A servo motor's stator is a ring of nine separately wound teeth, each a stack 18.9 mm long. Design the sheet that builds them. Radii are from the shaft axis.

- The ring shrinks into a 51.00 mm aluminium bore with 0.08 mm of grip
- Rotor 29.2 mm across, six poles, 0.4 mm running gap, 400 Hz
- Each tooth carries 90 turns of 0.335 mm wire over 0.13 mm paper, between radii 16 and 21.5 mm; 0.5 mm stays free between coils
- An end cap's 0.95 mm stud enters at radius 23.4 mm on the tooth's centreline
- A 3 mm pin, its tip at radius 24.7 mm, clocks the lowest tooth
- Stacks must survive handling and winding, and neighbours must locate each other
- 3.8 million sheets a year, 53 to a stack; the 54th, which ends the stack, is a part of its own, pierced where this one has pegs

At 400 Hz thin sheet keeps eddy losses down, so I use coated 0.35 mm M270-35A. Millions of pieces suit a high-speed press, and the die can join the sheets as well: two half-sheared pegs, 1.2 mm across and 0.2 mm high, press into the pits of the next sheet. The last pair enters the holes of the pierced end sheet, which has no pegs, so the stacks come apart behind the die and end flat under the cap.

The tooth is 5.2 mm wide, which leaves 2.9 mm of coil on each side. Its tip spans 34 of the 40 degrees. Half the tooth's flux turns each way at its peak. With six poles on nine teeth, though, each side of the yoke peaks a twelfth of a cycle apart from the tooth, at 0.58 of the tooth's flux, so for equal flux density it needs 3.0 mm. It has that from 1 mm to either side of the joint; at the joint it has 2.66 mm and runs 13% denser, which I accept over so short a length. There a round tongue of 0.6 mm radius enters a groove with 0.02 mm of play all round.

The 1 mm stud hole lies on the centreline, where the flux divides. A 3.1 mm groove in the back, with its floor at radius 24.5 mm, runs on the pin. One die makes every sheet, so all nine teeth have it.

CAD program (build123d, mm):

```python
"""Lamination. A sheet with two half-sheared pegs on top, and their pits below."""

import math
from build123d import *

SMALL_CHAMFER = 0.3
STATOR_GRIP = 0.08  # half of it is left when the housing is at 100 C
TEETH = 9
TOOTH_PITCH = 360 / TEETH
STATOR_D, STATOR_BORE = 51, 30
SHEET_T = 0.35
TOOTH_W, TIP_ANGLE, TIP_T, SLOT_IN, SLOT_OUT = 5.2, 17, 0.9, 16, 21.5
TONGUE_AT, TONGUE_R, TONGUE_PLAY = 24.2, 0.6, 0.02
PEG_D, PEG_H, PEG_GRIP, PEGS = 1.2, 0.2, 0.01, [(0, 17), (0, 21.5)]  # they lock each sheet to the next in the die
STUD_AT = 23.4
STUD_HOLE = 1
BACK_GROOVE_W, BACK_GROOVE_FLOOR = 3.1, 24.5  # the lowest tooth's groove runs on the 3 mm pin
ON_BASE = (Align.CENTER, Align.CENTER, Align.MIN)
UPWARD = (Align.CENTER, Align.MIN)


def tan(angle):
    return math.tan(math.radians(angle))


def polar(radius, angle):
    return radius * math.cos(math.radians(angle)), radius * math.sin(math.radians(angle))


def tooth_outline():
    """One tooth with its share of the yoke; it lies along y."""
    edge, outside, bore = 90 - TOOTH_PITCH / 2, (STATOR_D + STATOR_GRIP) / 2, STATOR_BORE / 2
    flank = [polar(bore, 90 - TIP_ANGLE), polar(bore + TIP_T, 90 - TIP_ANGLE), (TOOTH_W / 2, SLOT_IN), (TOOTH_W / 2, SLOT_OUT),
             (SLOT_OUT * tan(TOOTH_PITCH / 2), SLOT_OUT), polar(outside, edge)]
    with BuildSketch() as tooth:
        with BuildLine():
            Polyline(*flank)
            mirror(about=Plane.YZ)
            CenterArc((0, 0), outside, edge, TOOTH_PITCH)
            CenterArc((0, 0), bore, 90 - TIP_ANGLE, 2 * TIP_ANGLE)
        make_face()
        with Locations(polar(TONGUE_AT, edge)):
            Circle(TONGUE_R)
        with Locations(polar(TONGUE_AT, edge + TOOTH_PITCH)):
            Circle(TONGUE_R + TONGUE_PLAY, mode=Mode.SUBTRACT)
        with Locations((0, BACK_GROOVE_FLOOR)):
            RectangleRounded(BACK_GROOVE_W, BACK_GROOVE_W, SMALL_CHAMFER, align=UPWARD, mode=Mode.SUBTRACT)
    return tooth.sketch


with BuildPart() as lamination:
    extrude(tooth_outline(), SHEET_T, dir=(0, 0, 1))
    with Locations((0, STUD_AT)):
        Hole(STUD_HOLE / 2)
    with Locations(*PEGS):
        Cylinder(PEG_D / 2, PEG_H, align=ON_BASE, mode=Mode.SUBTRACT)
        with Locations((0, 0, SHEET_T)):
            Cylinder((PEG_D + PEG_GRIP) / 2, PEG_H, align=ON_BASE)

result = lamination.part
```
